Four pedals stick out of the front of a tyre changer's cabinet. This part closes the opening round them and limits their swing.

- Datum: middle of the part's lower edge, on its back face; x right, z up.
- The cabinet's opening is 328 mm wide and 170 mm high from z = 0. M6 nuts sit at x = ±176, z = 48 and 158.
- The pedals' shaft lies 70 mm behind the datum face at z = 50. The pedals are at x = -129, -43, 43 and 129.
- Their treads, 45 mm wide and 18 mm thick, enter from behind. Their arms are 18 mm thick.
- All four stop 9 degrees down. Those at -43 and 129 also stop 9 degrees up; the others stop level.
- A foot presses with 150 N, 124 mm ahead of the shaft.
- A channel 315 mm wide, carrying shaft and valves, joins the back.
- 1,000 a year.

The stops and the cover can be one sheet, so I laser cut the windows and let their edges stop the pedals. At the stop the foot's force becomes 150 x 124 / 71.5 = 260 N, which 3 mm mild steel carries on edge.

Each window is 48 mm wide, so a tread passes with 1.5 mm on each side. At the front face, 73 mm from the shaft, a 9 degree swing lowers the arm's underside to 73 tan 9° + 9 / cos 9° = 20.7 mm below the shaft's level. That sets all the lower edges. The upper edges lie 20.7 mm above it for the two pedals that lift, and 9 mm above it for the others.

The sheet is 372 mm wide and 191 mm high, which overlaps the opening by about 21 mm at the top and sides. Its top is bent forward into a 65 mm shelf, which stiffens the long edge; its front corners are rounded 15 mm. The channel is welded on before powder coating.

The part in CadQuery (millimetres):

```python
"""Pedal plate, from the brief's datum but with other axes: y is up, z runs to the right and x to the back."""

from math import cos, radians, tan
import cadquery as cq

FOOT_HEIGHT = 20
FLOOR = 2
FLOOR_Z = FOOT_HEIGHT + FLOOR
PEDALS_X, PEDAL_Y, PEDAL_Z, PEDAL_TRAVEL = (-129, -43, 43, 129), 70, 72, 9
PEDAL_THICK = 18
PEDAL_SHEET = 3
PEDAL_SCREWS = [(x, z) for x in (-176, 176) for z in (70, 180)]

t, top, half = PEDAL_SHEET, 213 - FLOOR_Z, 186
swing = (PEDAL_Y + t) * tan(radians(PEDAL_TRAVEL)) + PEDAL_THICK / 2 / cos(radians(PEDAL_TRAVEL))

part = (
    cq.Workplane("XY")
    .lineTo(0, top - 2 * t)
    .tangentArcPoint((-2 * t, top), relative=False)
    .lineTo(-65, top)
    .lineTo(-65, top - t)
    .lineTo(-2 * t, top - t)
    .tangentArcPoint((-t, top - 2 * t), relative=False)
    .lineTo(-t, 0)
    .close()
    .extrude(half, both=True)
    .edges("|Y")
    .edges("<X")
    .fillet(15)
)

for x in PEDALS_X:  # the windows' edges stop the pedals; those at -43 and 129 also lift
    lift = swing if x in PEDALS_X[1::2] else PEDAL_THICK / 2
    window = (
        cq.Workplane("XY")
        .box(t, swing + lift, 48, centered=(False, False, True))
        .translate((-t, PEDAL_Z - FLOOR_Z - swing, x))
    )
    part = part.cut(window)

screws = (
    cq.Workplane("YZ")
    .pushPoints([(z - FLOOR_Z, x) for x, z in PEDAL_SCREWS])
    .circle(7 / 2)
    .extrude(-t)
)

result = part.cut(screws)
```
